On each side of a tracked snow blower, this bracket joins the rear of the track's beam to the hull; 400 are needed a year. Measured from the centre line and the ground, the hull side's outer face is at y = 260 with its lower edge at z = 132, a 40 mm square cross tube stands behind it from z = 135 to 175, and the beam's top is at z = 119 from y = 292 to 388, rounded at both edges. It is welded to both and carries up to 1,200 N upward at y = 340, kerb shocks included, and a share of the track's 770 N pull, while the returning track passes above it no lower than z = 195.

I stand a 6 mm S235 plate on edge across the gap, laser cut, so that the load bends it in its stiff direction. One flat shape serves both sides of the machine.

The root is 43 mm high, from the hull's lower edge to z = 175. It therefore covers both the lower and the upper wall of the cross tube, and the bending moment goes into those walls and not into the middle of a thin side plate.

From there the crest falls toward the beam, and a 20 mm radius eases the corner at y = 300, where the plate is about 25 mm high. That is the weakest place: 1,200 N × 40 mm on a modulus of 6 × 25² / 6 gives 77 MPa. With the track's pull I estimate up to 150, still to be tested. The lower edge follows the beam's top to y = 380 for a long weld.

The model, in CadQuery:

```python
"""Rear rib. It carries the rear idler and the track's pull: its root reaches both walls of the cross tube behind the hull's side"""

import cadquery as cq

HULL_Y = 260
HULL_BOTTOM = 132
FLOOR_Z = 135
CROSS_TUBE = 40
TRACK_Y = 340
BEAM_T = 4
BEAM_W = 96
BEAM_TOP = 119
RIB_T = 6


def rib(crest, thickness=RIB_T):
    """Plate between hull and beam, drawn across the machine; crest is its upper edge from the outside in."""
    outer, inner = TRACK_Y + BEAM_W / 2 - 2 * BEAM_T, TRACK_Y - BEAM_W / 2
    corners = [(HULL_Y, HULL_BOTTOM), (inner - 10, BEAM_TOP, 6), (outer, BEAM_TOP), (outer, BEAM_TOP + 7, 3), *crest]
    plate = cq.Workplane("XY").polyline([c[:2] for c in corners]).close().extrude(thickness)
    for x, y, radius in [c for c in corners if len(c) > 2]:
        plate = plate.edges("|Z").edges(cq.selectors.NearestToPointSelector((x, y, thickness / 2))).fillet(radius)
    return plate


top = FLOOR_Z + CROSS_TUBE

result = rib([(HULL_Y + 40, 144, 20), (HULL_Y + 6, top, 4), (HULL_Y, top)])
```
